- Joins a drone's leg to the middle of its landing skid, so that neither slides nor turns.
- Datum: the skid's axis, directly below the leg; y along the skid, z up the leg.
- Skid: a plain 10 mm tube, running through.
- Leg: a plain 16 mm tube, square to the skid, with its end at z = 10.5 mm. Neither tube has a hole here. Both are ground to +0/-0.1 mm.
- A hard landing gives 34 N along the leg and 13 N across it.
- Along the skid there is room to y = ±90 mm, where the feet begin.
- Any fasteners must be ISO metric and renewable by students.
- Grass, mud and damp, -10 to 45 °C.
- 6,000 a year.

With no holes in the tubes, everything depends on grip. One slit through the part lets three M2 screws close it: two in ears beside the leg, and one at z = 7.6 mm, between the skid's top and the leg's end.

A single slit can't clamp two tubes equally. Once the barrel has closed on the leg, the leg props it open and the skid gets no more squeeze. So the skid's seat is made 9.8 mm, and the 10 mm skid springs it open as it goes in. A 9.9 mm seat fails for the thinnest skids: one ground to 9.9 mm doesn't spring it at all, and may slide and turn. At 9.8 mm, every skid springs the seat by 0.1 to 0.2 mm. The leg's seat is 16.1 mm and 14.5 mm deep, with a step on which the leg stands.

The skid's sleeve is 40 mm long. The ears are 10 mm long, with ribs down to the sleeve's ridge, so that they don't fold as the screws tighten. Sunk hexagons hold the nuts.

PA6-GF30, injection moulded, gives the stiffness. The parting runs through the slit, and slides form both seats.

The model, in CadQuery:

```python
"""Skid tee. The skid lies along y, the leg along z. It is slit down to the skid, so that three screws clamp both."""

from math import cos, radians, tan
import cadquery as cq

DRAFT = 1
M2_CLEAR = 2.4
M2_NUT = (4, 1.6)
NUT_PLAY = 0.2
TUBE_D = 16
SKID_D = 10
SEAT_PLAY = 0.1  # the leg slips into its seat, and screws draw the seat shut
SEAT_D = TUBE_D + SEAT_PLAY
TEE_D, TEE_H, TEE_SEAT = 19.4, 25, 10.5
TEE_SLEEVE_D, TEE_L = 13.4, 40
TEE_RIDGE_W, TEE_RIDGE_H, TEE_SLIT = 4, 7.6, 1.2
TEE_CORE_D = 11
TEE_SKID_D = 9.8  # even a skid ground to 9.9 springs its seat open: the leg props the slit, so the screws can take up no play here
TEE_EAR_Y, TEE_EAR_Z, TEE_EAR_D, TEE_EAR_L = 11.5, 21.8, 6.4, 10
TEE_EAR_ROOT, TEE_EAR_NUT_X = 9, 3  # the ears' width where they leave the barrel; the seat of their sunk nuts
TEE_RIB_Y = 10.8  # a rib runs down each side of the slit, from the ears to the ridge
TEE_BOLT_Z, TEE_BOLT_GRIP, TEE_BOSS_L, TEE_HEAD_SEAT_D = 7.6, 13.6, 17.4, 4.2
SLOPE = tan(radians(DRAFT))


def nut_pockets(points, nut, seat_x, corner):
    """Pockets that narrow from outside the tee to the nuts' seat at -seat_x; a corner of each points along the given direction."""
    depth = TEE_D / 2
    across_flats = nut[0] + NUT_PLAY + 2 * depth * SLOPE
    plane = cq.Plane(origin=(-seat_x - depth, 0, 0), xDir=corner, normal=(1, 0, 0))
    centres = [plane.toLocalCoords(cq.Vector(plane.origin.x, y, z)) for y, z in points]
    return (
        cq.Workplane(plane)
        .pushPoints([(p.x, p.y) for p in centres])
        .polygon(6, across_flats / cos(radians(30)))
        .extrude(depth, taper=DRAFT)
    )


def tee_leg_bore():
    """The leg's seat with its lead-in, the core below it, and the slit."""
    seat, core, lead = SEAT_D / 2, TEE_CORE_D / 2, 0.5
    bore = (
        cq.Workplane("XZ")
        .polyline([(0, 0), (SKID_D / 2 - 1, 0), (core, TEE_SEAT), (seat, TEE_SEAT), (seat, TEE_H - lead), (seat + lead, TEE_H), (0, TEE_H)])
        .close()
        .revolve(360, (0, 0), (0, 1))
    )
    wide = TEE_SLIT / 2 + TEE_H * SLOPE / 2
    slit = (
        cq.Workplane("XZ", origin=(0, TEE_L / 2, 0))
        .polyline([(-TEE_SLIT / 2, 0), (TEE_SLIT / 2, 0), (wide, TEE_H), (-wide, TEE_H)])
        .close()
        .extrude(TEE_L)
    )
    return bore.union(slit)


def tee_skid_bore():
    """The skid's seat, with a lead-in at each end."""
    seat, lead, end = TEE_SKID_D / 2, 0.5, TEE_L / 2
    return (
        cq.Workplane("XY")
        .polyline([(0, -end), (seat + lead, -end), (seat, lead - end), (seat, end - lead), (seat + lead, end), (0, end)])
        .close()
        .revolve(360, (0, 0), (0, 1))
    )


ears = [(way * TEE_EAR_Y, TEE_EAR_Z) for way in (1, -1)]

# the barrel, tapered below the leg's seat
tee = cq.Workplane("XY").circle(TEE_D / 2).extrude(TEE_H)
flank = (
    cq.Workplane("XZ", origin=(0, TEE_D, 0))
    .polyline([(TEE_SLEEVE_D / 2 - 0.6, 0), (TEE_D, 0), (TEE_D, TEE_SEAT), (TEE_D / 2 + 0.2, TEE_SEAT)])
    .close()
    .extrude(2 * TEE_D)
)
tee = tee.cut(flank).cut(flank.mirror("YZ"))

# the sleeve and its ridge
along_skid = cq.Workplane("XZ", origin=(0, TEE_L / 2, 0))
ridge_foot = (TEE_RIDGE_W + 1) / 2
ridge_top = ridge_foot - TEE_RIDGE_H / tan(radians(86))
sleeve = along_skid.circle(TEE_SLEEVE_D / 2).extrude(TEE_L)
ridge = (
    along_skid
    .polyline([(-ridge_foot, 0), (ridge_foot, 0), (ridge_top, TEE_RIDGE_H), (-ridge_top, TEE_RIDGE_H)])
    .close()
    .extrude(TEE_L)
)
tee = tee.union(sleeve).union(ridge)

# ribs, ears and bolt boss, drafted to each side of the parting plane
rib = cq.Workplane("YZ").center(0, TEE_EAR_Z / 2).rect(2 * TEE_RIB_Y, TEE_EAR_Z).extrude(TEE_RIDGE_W / 2, taper=DRAFT)
lugs = (
    cq.Workplane("YZ")
    .center(0, TEE_EAR_Z)
    .slot2D(2 * TEE_EAR_Y + TEE_EAR_D, TEE_EAR_D)
    .extrude(TEE_EAR_L / 2, taper=DRAFT)
)
root_y, root_z = SEAT_D / 2, TEE_H - TEE_EAR_ROOT - 1
roots = (
    cq.Workplane("YZ")
    .polyline([(-root_y, root_z), (root_y, root_z), (TEE_EAR_Y + 1, TEE_EAR_Z - 2), (-TEE_EAR_Y - 1, TEE_EAR_Z - 2)])
    .close()
    .extrude(TEE_EAR_L / 2, taper=DRAFT)
)
boss = cq.Workplane("YZ").center(0, TEE_BOLT_Z).circle(TEE_EAR_D / 2).extrude(TEE_BOSS_L / 2, taper=DRAFT)
for half in (rib, lugs, roots, boss):
    tee = tee.union(half).union(half.mirror("YZ"))

# seats for the bolt's head and the nuts
head_seat = (
    cq.Workplane("YZ", origin=(TEE_BOLT_GRIP / 2, 0, 0))
    .center(0, TEE_BOLT_Z)
    .circle(TEE_HEAD_SEAT_D / 2)
    .extrude(TEE_D / 2, taper=-DRAFT)
)
tee = (
    tee.cut(head_seat)
    .cut(nut_pockets([(0, TEE_BOLT_Z)], M2_NUT, TEE_BOLT_GRIP / 2, (0, 1, 0)))
    .cut(nut_pockets(ears, M2_NUT, TEE_EAR_NUT_X, (0, 0, 1)))
)

# bores for leg, skid and screws
screws = (
    cq.Workplane("YZ", origin=(-TEE_D, 0, 0))
    .pushPoints([*ears, (0, TEE_BOLT_Z)])
    .circle(M2_CLEAR / 2)
    .extrude(2 * TEE_D)
)
tee = tee.cut(tee_leg_bore()).cut(tee_skid_bore()).cut(screws)

result = tee
```
